Packing tape, 48 mm wide, has to be held lightly against a free-turning rubber roller, with this part on the adhesive side, so that the tape's end stays ready after each cut. The part is riveted to a flat steel foot with two 2.5 mm rivets 18 apart; from the midpoint between them on the foot's top face, the roller's axis is 36.5 ahead and 35 above, its diameter is 35, and the foot ends 7 ahead. It should press with about 1 N and stick to the tape as little as possible, in a soil-sampling rover built once a year.

A leaf that springs by itself does this without a pivot or a separate spring. It is 30 mm wide and 0.3 thick, lies flat on the foot, then rises at 36° for 29 mm to a rounded knee under the roller. Beyond the knee a lip turns away by 40°, so the tape's end slides in. The flat of this lip bears on the roller, about 3 mm past the knee, and its tip stands clear. As drawn it overlaps the roller by 0.2 mm, which is part of the spring's travel.

Two windows run from 12 mm before the knee to 5.5 beyond it. They leave three rails of 1.5 mm, so only 4.5 mm of steel touches the adhesive. They also soften the leaf: where the lip bears, it yields about 1.1 mm per newton, 0.6 in the full width and 0.5 in the rails. So the part as drawn presses with only about 0.2 N, which is too little. The root must be bent further, until the free lip stands about 0.9 mm higher than drawn; that sets the pressure to 1 N, and small errors matter little.

Stainless spring strip 301 keeps its shape and doesn't rust. One piece is laser-cut and bent without a die of its own, and its edges are brushed round, as they run against the tape.

CAD program (CadQuery, mm):

```python
"""Tape guide. Ahead is -x, up is +z, and the midpoint between the rivets on the foot's top face lies at (-70, 0, 2.5)."""

from math import atan2, cos, degrees, hypot, radians, sin, sqrt
import cadquery as cq

SIDES = (-1, 1)  # left, right


def polar(at, length, angle):
    return at[0] + length * cos(radians(angle)), at[1] + length * sin(radians(angle))


def bearing(a, b):
    return degrees(atan2(b[1] - a[1], b[0] - a[0]))


FRAME_T = 2.5
ROLLER = (-106.5, 37.5)
GUIDE_RIVETS = [(-70, s * 9) for s in SIDES]
GUIDE_T, GUIDE_W, GUIDE_ROOT, GUIDE_RISE, GUIDE_LIP, GUIDE_BEND = 0.3, 15, (-65, -77), 36, 40, 1.5
GUIDE_RAIL, GUIDE_WINDOW = 1.5, (12, 5.5)  # only three rails touch the adhesive; the windows run so far before and behind the knee
ROLLER_D = 35

GUIDE_FIRST = (GUIDE_ROOT[1], FRAME_T + GUIDE_T + GUIDE_BEND)  # centre of its first bend
_start = polar(GUIDE_FIRST, 2 * GUIDE_BEND + GUIDE_T, 270 - GUIDE_RISE)
_span, _off = hypot(ROLLER[0] - _start[0], ROLLER[1] - _start[1]), radians(180 - GUIDE_RISE - bearing(_start, ROLLER))
GUIDE_ARM = _span * cos(_off) - sqrt((ROLLER_D / 2 + GUIDE_BEND + GUIDE_T) ** 2 - (_span * sin(_off)) ** 2)
GUIDE_KNEE, GUIDE_TIP = polar(_start, GUIDE_ARM, 180 - GUIDE_RISE), 8
GUIDE_WINDOWS = [sorted((s * GUIDE_RAIL / 2, s * (GUIDE_W - GUIDE_RAIL))) for s in SIDES]

lip, faces = 180 - GUIDE_RISE + GUIDE_LIP, []
for depth in (0, GUIDE_T):
    first = [polar(GUIDE_FIRST, GUIDE_BEND + depth, 270 - GUIDE_RISE * k / 2) for k in range(3)]
    knee = [polar(GUIDE_KNEE, GUIDE_BEND + GUIDE_T - depth, 90 - GUIDE_RISE + GUIDE_LIP * k / 2) for k in range(3)]
    faces.append([(GUIDE_ROOT[0], first[0][1]), *first, *knee, polar(knee[2], GUIDE_TIP, lip)])
top, bottom = faces

guide = (
    cq.Workplane("XZ")
    .moveTo(*top[0])
    .lineTo(*top[1])
    .threePointArc(top[2], top[3])
    .lineTo(*top[4])
    .threePointArc(top[5], top[6])
    .lineTo(*top[7])
    .lineTo(*bottom[7])
    .lineTo(*bottom[6])
    .threePointArc(bottom[5], bottom[4])
    .lineTo(*bottom[3])
    .threePointArc(bottom[2], bottom[1])
    .lineTo(*bottom[0])
    .close()
    .extrude(GUIDE_W, both=True)
)

start, end = polar(GUIDE_KNEE, -GUIDE_WINDOW[0], 180 - GUIDE_RISE), polar(GUIDE_KNEE, GUIDE_WINDOW[1], lip)
window = [start, polar(start, GUIDE_TIP, 90 - GUIDE_RISE), polar(end, GUIDE_TIP, lip - 90), end]
for y in GUIDE_WINDOWS:
    guide = guide.cut(cq.Workplane("XZ", origin=(0, y[0], 0)).polyline(window).close().extrude(y[0] - y[1]))

guide = guide.cut(cq.Workplane("XY").pushPoints(GUIDE_RIVETS).circle(2.6 / 2).extrude(5))

result = guide
```
